The outer guide disc of a track sprocket has to stand off from the toothed star next to it, and come off for repair. This part is one of twelve spacers around each sprocket.

- The star's outer face is the datum. Each spacer stands on a tooth, 98 mm from the axis, where the tooth is about 19 mm wide.
- The disc's inner face is at 22 mm. The disc is 8 mm thick, with a 9 mm hole at each spacer, for an M8 × 25 bolt from outside.
- The track's rubber lugs pass between the spacers; stay within 24 mm across.
- The disc carries up to 3 kN from the track, radially.
- Mud and grit. 576 are needed a year.

At 576 a year, a short piece of turned bar is the simplest spacer. It is S355, which welds readily to the star, 20 mm in diameter and 22 mm long.

Take the worst case, with one stud carrying the whole 3 kN at the middle of the disc, 26 mm from the star. Bending is 3,000 × 26 / 765 mm³ = 102 MPa with the bolt hole taken out, so the diameter is ample. It overhangs the tooth by only about 0.5 mm a side, which leaves the lugs their room.

The M8 thread runs right through. The bolt reaches 25 − 8 = 17 mm into it, over twice its diameter. Drilling and tapping wait until the stud is welded on, so that weld shrinkage cannot pull the twelve threads away from the disc's holes. The foot has a 4 mm chamfer for the weld, the top 0.5 mm.

The weld sets the size of the foot's chamfer. At 1 mm it would be too thin: a ring 1 mm deep has only 270 mm³, and the same worst case gives 3,000 × 26 / 270 = 289 MPa, where a weld in S355 is allowed about 250 MPa. The 4 mm chamfer, welded full and flush with the bar, gives 684 mm³ and 114 MPa.

The model, in OpenSCAD:

```openscad
// Sprocket stud.

$fn = 96;
eps = 0.01;

DISC_Y = 74;
STAR_Y = 27;
STAR_T = 25;

STUD_LENGTH = DISC_Y - STAR_Y - STAR_T;


// The chamfer at its foot is welded full, flush with the bar.
module stud_blank(d = 20, foot = 4, tip = 0.5) {
    rotate_extrude()
        polygon([
            [0, 0],
            [d / 2 - foot, 0],
            [d / 2, foot],
            [d / 2, STUD_LENGTH - tip],
            [d / 2 - tip, STUD_LENGTH],
            [0, STUD_LENGTH]
        ]);
}


difference() {
    stud_blank();
    translate([0, 0, -eps])
        cylinder(d = 8, h = STUD_LENGTH + 2 * eps);
}
```
